- Job: the footplate of a scan mirror unit on a satellite imager's bench.
- Datum: the middle of the plate's underside, on the bench; "along" means along the mirror's shaft.
- Two upright cheeks, 110 mm wide and 19.05 mm thick, stand on it, centred 208.5 mm either way along. Each has two M6 threads in its foot, 35 mm either side of the middle.
- A calibration target, 320 mm square and 8 kg, lies on it between the cheeks. It has M6 threads at ±120 mm along and ±45 mm across.
- Housings on the cheeks reach out to 259 mm along, 263 mm up. Keys for the bench screws come from above.
- Room along: 310 mm either way.
- Load: 17 kg in all, centred 120 mm above the bench, at 10 g.
- One a year.

The cheeks must stand parallel for the shaft's bearings, so this is a milled plate: 6061-T6, 580 × 110 × 12.7 mm.

Cheeks and target are screwed on from below, with the heads sunk 6.5 mm so that the plate lies flat on the bench. The unit is therefore built first and set down complete.

Four M6 screws then hold it to the bench, at 275 mm along. A key comes straight down there, outside the housings that end at 259 mm.

A 340 × 70 mm window takes out 0.8 kg where nothing is fastened. It leaves 20 mm rails, with the target's screws in their middle.

The narrow direction is the weak one. At 10 g across, the unit tips with about 200 N m, and two bench screws pull 1.1 kN each. The bench's inserts need a pull test at that load.

CAD program (build123d, mm):

```python
"""North-south scan base, drawn with its underside up: the cheeks stand on z = 0, the bench is at z = 12.7, and x runs along the shaft."""

from build123d import *

CLEAR = {3: 3.4, 4: 4.5, 5: 5.5, 6: 6.6}
NORTH_SOUTH_W = 370
CHEEK_W = 110
CHEEK_T = 19.05
CHEEK_Z = 14
SCAN_BACK_T = 12.7
SCAN_BOLTS = 35
SCAN_FEET = 90
BLACKBODY_HOLES = [(x, y) for x in (-120, 120) for y in (-45, 45)]
UP = (Align.CENTER, Align.CENTER, Align.MIN)
CENTRE = [(0, 0)]


def corners_at(x, y):
    return [(-x, -y), (x, -y), (x, y), (-x, y)]


def around(corners):
    return zip(corners, corners[1:] + corners[:1])


def outline(corners, radius=0, on=Plane.XY):
    """A polygon with rounded corners, facing along the plane's normal."""
    turn = sum(a[0] * b[1] - a[1] * b[0] for a, b in around(list(corners)))
    with BuildSketch() as sketch:
        Polygon(*(corners if turn > 0 else corners[::-1]), align=None)
        if radius:
            fillet(sketch.vertices(), radius)
    return on * sketch.sketch


def boss(d, z0, z1, spots=CENTRE, on=Plane.XY, mode=Mode.ADD):
    with Locations(*[on.location * Pos(x, y, z0) for x, y in spots]):
        Cylinder(d / 2, z1 - z0, align=UP, mode=mode)


def bore(d, z0, z1, spots=CENTRE, on=Plane.XY):
    boss(d, z0, z1, spots, on, Mode.SUBTRACT)


def cheek_screws(width):
    return corners_at(width / 2 + CHEEK_Z + CHEEK_T / 2, SCAN_BOLTS)


def scan_feet(width):
    return corners_at(width / 2 + SCAN_FEET, SCAN_BOLTS)


width = NORTH_SOUTH_W
length = NORTH_SOUTH_W + 2 * (SCAN_FEET + 15)
more = BLACKBODY_HOLES

with BuildPart() as part:
    extrude(outline(corners_at(length / 2, CHEEK_W / 2), 4), SCAN_BACK_T)
    extrude(outline(corners_at(width / 2 - 15, 35), 15), SCAN_BACK_T, mode=Mode.SUBTRACT)
    bore(CLEAR[6], 0, SCAN_BACK_T, [*cheek_screws(width), *scan_feet(width), *more])
    bore(11, SCAN_BACK_T - 6.5, SCAN_BACK_T, [*cheek_screws(width), *more])

result = part.part
```
